We need the conducting body of a screw terminal for a 230 V cabinet heater. Each one joins an internal 0.75 mm² lead to a supply wire of up to 2.5 mm². The wires enter from opposite ends on one axis, both with ferrules whose pins are 8 mm long, and each must be clamped and released without disturbing the other.

Measure from the midpoint between the two wires, on their axis. Round-ended M3 screws, 8 mm long, come from above at 4 mm to either side. The insulating pocket leaves 7.3 mm of width, 2.9 mm below the axis and 5.3 mm above it. Lengthwise it leaves 7.2 mm toward the supply and 10 mm toward the inside.

The heater draws 2.1 A, but a neutral looped on to other devices may carry the full 10 A of the fuse. The cabinet sees condensation. Three poles per heater, 60,000 a year.

Two wires meet end to end, each under its own screw, so a drilled block is enough. I saw it from rectangular brass C360 bar, which drills and taps cleanly, and nickel-plate it against the damp.

The block is 7 x 14 x 8 mm. One 3.2 mm bore runs right through, so a single drilling serves both wires and admits a 2.5 mm² ferrule. Its axis lies 2.8 mm above the underside, leaving 1.2 mm of brass below the bore and 1.9 mm at each side.

The two M3 holes are 4 mm from the middle. Each pin reaches the middle of the block, so its screw bears halfway along the 8 mm pin. Placing the bore low leaves 3.6 mm of brass above it: 3.6 / 0.5 = 7 turns of thread.

Even through a screw hole, the section is about 7 × 8 - 8 - 3 × 3.6 = 37 mm², so 10 A gives only 0.3 A/mm².

CAD program (CadQuery, mm):

```python
"""Terminal. Its origin is the middle of the underside, 2.8 below the wires' axis; +y points to the supply.

SCREW_YS, TERMINAL_Z and WIRE_Z are places in the heater's housing; only their differences count here.
"""

import cadquery as cq

SCREW_YS = (143.5, 151.5)
TERMINAL, TERMINAL_Z, WIRE_BORE, WIRE_Z = (7, 14, 8), 15, 3.2, 17.8
TERMINAL_Y = sum(SCREW_YS) / 2

terminal = (
    cq.Workplane("XY")
    .box(*TERMINAL, centered=(True, True, False))
    .faces("<Y")
    .workplane(origin=(0, 0, WIRE_Z - TERMINAL_Z))
    .hole(WIRE_BORE)
    .faces(">Z")
    .workplane(origin=(0, 0, 0))
    .pushPoints([(0, y - TERMINAL_Y) for y in SCREW_YS])
    .hole(3, TERMINAL[2] - (WIRE_Z - TERMINAL_Z))  # M3
)

result = terminal
```
